The upper nose cover of a spraying drone keeps spray and rain off the electronics, and comes off for service. 2,000 a year.

Datum: floor and centre line, y aft, in mm.
- Two pillars, tapped M4, end at x ±114, y −286, z 499.
- Two pegs at x ±92, y −455 have a shoulder at z 439 and a 4 mm pin 8 mm long above it.
- The lower cover's rim runs from z 393 at the front (y −526) to 380 at y −510 and 406 at y −454. Its half width there is about 80, 135 and 190.
- Clear these: the front beam's top, z 427 at y −414; the arm hinges' heads, z 443 at x ±227, y −353; the frame's tops at x ±155, rising to z 483 at y −268.
- The tank's front stands at y −241.

The lamps' fans draw air from behind. Sun, hosing, knocks.

A vacuum-formed skin would have the cheaper tool, but the screw seats and peg sockets would have to be glued in. At 2,000 a year I injection-mould all of it in one piece, in ASA for the sun, with a 2.2 mm wall.

The shell follows what it covers. It starts low and narrow at the front, where the face leans 8° for draft, and grows to about 440 mm wide over the hinges. Its lower edge follows the other cover's rim and then climbs to z 459 and above, so the hinge heads at 443 stay free. The top reaches about z 520, over the frame.

The back is open and ends at y −268. That leaves 27 mm to the tank and lets the fans breathe.

Two sockets in front drop over the pegs, and two screws in sunk seats hold the rear. So the hood comes off with two screws, and its front edge has no visible fixings.

The model, in build123d:

```python
"""Nose hood."""

import math
from build123d import *

LEAN = 4
RAKE = 4.5
TRUSS_X = 189
TRUSS_T = 8
FRONT, REAR, LEFT, RIGHT = -1, 1, 1, -1
SIDES = (LEFT, RIGHT)
FORK_AT = {FRONT: (-356, 400), REAR: (360, 503)}
BEAM_H = 48
BEAM_V = 58
DECK_DROP = 30
SHELL_WALL, FACE_TILT, WELL_DEEP = 2.2, 8, 64
HOOD = [
    (-532, (84, 368), (78, 395), (64, 398), (48, 401), (0, 402)),
    (-518, (138, 366), (126, 397), (100, 405), (76, 413), (0, 416)),
    (-474, (186, 380), (168, 428), (112, 438), (82, 449), (0, 454)),
    (-424, (224, 404), (194, 456), (118, 467), (84, 480), (0, 485)),
    (-370, (238, 436), (196, 486), (122, 490), (84, 502), (0, 506)),
    (-305, (230, 456), (180, 519), (124, 506), (84, 511), (0, 513)),
    (-236, (200, 470), (156, 526), (126, 512), (84, 513), (0, 514))]
NOSE_SEAM = [(-560, 393), (-526, 393), (-518, 380), (-508, 380), (-454, 406), (-422, 442), (-372, 459), (-300, 478), (-256, 486)]
NOSE_BACK = -268
HOOD_POST_AT, HOOD_POST_L, HOOD_PEG_L = (114, -286), 150, 90
TRAY_SCREWS = [(x, y) for y in (-455, -316) for x in (-92, 92)]
ADD = Mode.ADD
CUT = Mode.SUBTRACT
ALONG_X = Plane.YZ


def sin(a):
    return math.sin(math.radians(a))


def cos(a):
    return math.cos(math.radians(a))


def tan(a):
    return math.tan(math.radians(a))


def path(corners, closed=True):
    """Lines through corners (x, y) or (x, y, radius)."""
    points, stops = [Vector(c[0], c[1]) for c in corners], []
    for k, (c, p) in enumerate(zip(corners, points)):
        if len(c) < 3 or not c[2]:
            stops.append([p])
            continue
        a, b = (points[k - 1] - p).normalized(), (points[(k + 1) % len(points)] - p).normalized()
        half = a.get_angle(b) / 2
        stops.append([p + a * c[2] / tan(half), p + (a + b).normalized() * c[2] * (1 / sin(half) - 1), p + b * c[2] / tan(half)])
    edges = []
    for here, after in zip(stops, stops[1:] + [stops[0] if closed else None]):
        if len(here) == 3:
            edges.append(Edge.make_three_point_arc(*here))
        if after and (after[0] - here[-1]).length > 1e-6:
            edges.append(Edge.make_line(here[-1], after[0]))
    return Wire(edges)


def box(x0, x1, y0, y1, r=0):
    return [(x0, y0, r), (x1, y0, r), (x1, y1, r), (x0, y1, r)]


def both_x(half):
    return half + [(-c[0], *c[1:]) for c in reversed(half) if c[0]]


def pad(corners, z0, z1, draft=0, mode=ADD, on=Plane.XY):
    """An outline sketched at z0 and extruded to z1, narrowing by its draft."""
    face = Face(path(corners))
    face = face if face.normal_at().Z * (z1 - z0) > 0 else Face(path(corners[::-1]))
    extrude(on.offset(z0) * face, abs(z1 - z0), dir=on.z_dir * math.copysign(1, z1 - z0), taper=draft, mode=mode)


def pocket(corners, z0, z1, draft=0, on=Plane.XY):
    pad(corners, z0, z1, draft, CUT, on)


def boss(spots, d, z0, z1, draft=0, mode=ADD, on=Plane.XY):
    """Round bosses of diameter d at z0, narrowing toward z1."""
    h = abs(z1 - z0)
    planes = [Plane(on.from_local_coords((x, y, z0)), on.x_dir, on.z_dir * math.copysign(1, z1 - z0)) for x, y in spots]
    add([Solid.make_cone(d / 2, d / 2 - h * tan(draft), h, p) if draft else Solid.make_cylinder(d / 2, h, p) for p in planes], mode=mode)


def hole(spots, d, z0, z1, draft=0, on=Plane.XY):
    boss(spots, d, z0, z1, draft, CUT, on)


def eased(rows, at):
    """The row at this value of the first column, on curves through the given rows that never overshoot them."""
    rates = [[(v - u) / (b[0] - a[0]) for u, v in zip(a, b)] for a, b in zip(rows, rows[1:])]
    slopes = [rates[0], *([2 * p * q / (p + q) if p * q > 0 else 0 for p, q in zip(a, b)] for a, b in zip(rates, rates[1:])), rates[-1]]
    k = min(range(len(rates)), key=lambda i: abs(at - rows[i][0]) + abs(at - rows[i + 1][0]) - abs(rows[i + 1][0] - rows[i][0]))
    h = rows[k + 1][0] - rows[k][0]
    t = (at - rows[k][0]) / h
    return [(1 + 2 * t) * (1 - t) ** 2 * a + t * (1 - t) ** 2 * h * p + t * t * (3 - 2 * t) * b + t * t * (t - 1) * h * q
            for a, b, p, q in zip(rows[k], rows[k + 1], slopes[k], slopes[k + 1])]


def canopy(rows, wall=0.0, blend=16, tilt=FACE_TILT, steps=14, crowding=1.5):
    """A cover's body, lofted along y through blended sections; with a wall, the room inside it. Both end faces lean in for draft."""
    table = [(r[0], *(v for corner in r[1:] for v in corner)) for r in rows]
    first, last, rim_z = rows[0][0], rows[-1][0], rows[0][1][1]
    aft, up = math.copysign(1, last - first), math.copysign(1, rows[0][-1][1] - rim_z)

    def corners(y):
        row = eased(table, y)
        return [Vector(*c) for c in both_x(list(zip(row[1::2], row[2::2])))]

    sections = []
    for k in range(steps + 1):
        y = first + aft * wall + (last - first - 2 * aft * wall) * (k / steps) ** crowding
        ps, ahead, behind = corners(y), corners(y + 0.5), corners(y - 0.5)
        ways = [(b - a).normalized() for a, b in zip(ps, ps[1:])]
        for i, (a, b) in enumerate(zip(ways[:1] + ways, ways + ways[-1:])):
            along = (a + b).normalized()
            inward = Vector(-along.Y, along.X) * up
            ps[i] += inward * wall * math.hypot(1 / along.dot(a), (ahead[i] - behind[i]).dot(inward))
        ps[0], ps[-1] = ps[0] - ways[0] * wall, ps[-1] + ways[-1] * wall
        shear = tan(tilt) * aft * up * (1 - 2 * (y - first) / (last - first))
        ps = [Vector(p.X, y + (p.Y - rim_z) * shear, p.Y) for p in ps]
        edges, start = [], ps[0]
        for before, p, after in zip(ps, ps[1:], ps[2:]):
            a, b = (p + (q - p) * (0.4 if abs(p.X) < 1 else blend / ((q - p).length + 2.2 * blend)) for q in (before, after))
            edges += [Edge.make_line(start, a), Edge.make_bezier(a, p, b)]
            start = b
        sections.append(Wire(edges + [Edge.make_line(start, ps[-1]), Edge.make_line(ps[-1], ps[0])]))
    return Solid.make_loft(sections)


def seam_side(seam, way, shift=0.0):
    """The (y, z) outline of all that lies above (1) or below (-1) a seam, which runs on level past both ends."""
    out = math.copysign(200, seam[-1][0] - seam[0][0])
    line = [(seam[0][0] - out, seam[0][1]), *seam[1:], (seam[-1][0] + out, seam[-1][1])]
    return [(y, z + shift) for y, z in line] + [(line[-1][0], 450 + way * 400), (line[0][0], 450 + way * 400)]


def truss_at(s):
    return Plane((s * TRUSS_X, 0, 0), (0, 1, 0), (cos(LEAN), 0, s * sin(LEAN))).location


def on_truss(s, y, h, u):
    """A place on a truss, with z pointing out of the aircraft."""
    return truss_at(s) * Pos(y, h, s * u) * Rot(0, 90 - 90 * s, 0)


def fork_spot(e, v, w):
    """(y, h) of the point v toward the near end and w up the pin from a fork's origin."""
    y, h = FORK_AT[e]
    return y + e * v * cos(RAKE) + w * sin(RAKE), h - e * v * sin(RAKE) + w * cos(RAKE)


BEAM_AT = {e: on_truss(LEFT, *fork_spot(e, BEAM_V, 0), -TRUSS_T / 2).position for e in (FRONT, REAR)}
DECK_Z = {e: BEAM_AT[e].Z - BEAM_H / 2 - DECK_DROP for e in (FRONT, REAR)}  # top faces


def screw_wells(body, wells, way):
    """Sunk seats (x, y, z of the face that bears) for a cover's screws, open upward (1) or downward (-1)."""
    spots, z = [w[:2] for w in wells], wells[0][2]
    add([body.intersect(Solid.make_cone(7, 7 + WELL_DEEP * tan(2), WELL_DEEP, Plane(w, z_dir=(0, 0, way)))).solids()[0] for w in wells])
    hole(spots, 9.6, z + way * SHELL_WALL, z + way * WELL_DEEP, -2)
    hole(spots, 4.5, z - way, z + way * 3)


HOOD_WELLS = [(s * HOOD_POST_AT[0], HOOD_POST_AT[1], DECK_Z[FRONT] + HOOD_POST_L) for s in SIDES]

mid_wall, peg_z = canopy(HOOD, SHELL_WALL / 2), DECK_Z[FRONT] + HOOD_PEG_L
with BuildPart() as hood:
    add(canopy(HOOD))
    add(canopy(HOOD, SHELL_WALL), mode=CUT)
    pocket(seam_side(NOSE_SEAM, -1), -300, 300, on=ALONG_X)
    pocket(box(-300, 300, NOSE_BACK, 0), 300, 600)
    screw_wells(mid_wall, HOOD_WELLS, 1)
    add([mid_wall.intersect(Solid.make_cone(4, 5, 50, Plane((x, y, peg_z)))).solids()[0] for x, y in TRAY_SCREWS[:2]])
    hole(TRAY_SCREWS[:2], 4.5, peg_z, peg_z + 9.5, 0.5)  # sockets for the two locating pegs

result = hood.part
```
